- Carries a round shutter blade on the end of a push rod, under a wafer stage in a vacuum chamber.
- Datum: the rod's level axis, and the chamber's upright axis. All positions are with the shutter shut.
- Rod: nickel alloy, 8 mm thick, its end 61 mm from the chamber's axis.
- Blade: 68 mm across, 0.5 mm thick, centred on the chamber's axis. Two M3 screws, with heads 3 mm high, go in from above, 11 and 23 mm from its centre toward the rod.
- The stage is 98 mm across. Lowered, its wafer hangs 5.3 mm below the rod's axis and must not touch blade or screws.
- Arm and rod go in together through a port of 36 mm bore, without the blade.
- Load: 50 N along the rod, if the blade jams.
- Ultra-high vacuum. An electron beam passes 20 mm above the rod's axis, so no magnetic material.
- 10 a year.

The lowered stage is in the rod's way, so the arm steps down before it gets there. Its upright stands 53 to 61 mm from the chamber's axis, 4 mm outside the stage's rim.

The step is 11 mm. Blade and screw heads take 3.5 mm of that, which leaves 2.2 mm under the wafer. Much more would not go in: the arm's lowest corners already run 15.5 mm from the rod's axis, in a port of 18 mm radius.

The level leg is 4 mm thick and tapped M3 right through, so no gas is trapped under the screws. The upright is 8 × 8 mm, as wide as the rod that is welded to it. If the blade jams, 50 N × 11 mm / 85 mm³ gives 6 MPa in the upright.

The L shape is laser-cut on its side from 8 mm plate, with a 2 mm radius in the inner corner. That makes the step exact, with no bend to set. 304L is practically non-magnetic and gives off little gas.

The part in OpenSCAD (millimetres):

```openscad
// Main shutter arm.
// x = 0 is the chamber's axis, with the shutter shut; z = 0 is the blade's underside, 11 under the rod's axis.
// Cranked down, so that the stage at its lower stop stays 2 over the shut blade's screws. It passes the port; the blade,
// which no CF40 port would pass, is unscrewed and lifted out through the manipulator's port before the lid comes off.

$fn = 96;

MAIN_ROD = 8;
MAIN_SCREWS = [11, 23];
MAIN_ARM_TIP = 5;
MAIN_TIP = 61;
MAIN_DROP = 11;  // the blade lies so far under the rod's axis
MAIN_ARM_T = 4;
KNEE_R = 2;
eps = 0.01;

// a cylinder through z0 to z1 at each (x, y)
module bore(d, z0, z1, at = [[0, 0]]) {
    for (p = at)
        translate([p[0], p[1], z0 - eps])
            cylinder(d = d, h = z1 - z0 + 2 * eps);
}

module main_shutter_arm() {
    knee = MAIN_TIP - MAIN_ROD;
    under = -MAIN_ARM_T;
    top = MAIN_DROP + MAIN_ROD / 2;

    difference() {
        rotate([90, 0, 0])
            linear_extrude(MAIN_ROD, center = true)
                // rounds the inner corner at the knee
                offset(r = -KNEE_R) offset(delta = KNEE_R)
                    polygon([
                        [MAIN_ARM_TIP, 0], [MAIN_ARM_TIP, under], [MAIN_TIP, under],
                        [MAIN_TIP, top], [knee, top], [knee, 0]
                    ]);
        bore(3, under, 0, [for (x = MAIN_SCREWS) [x, 0]]);
    }
}

main_shutter_arm();
```
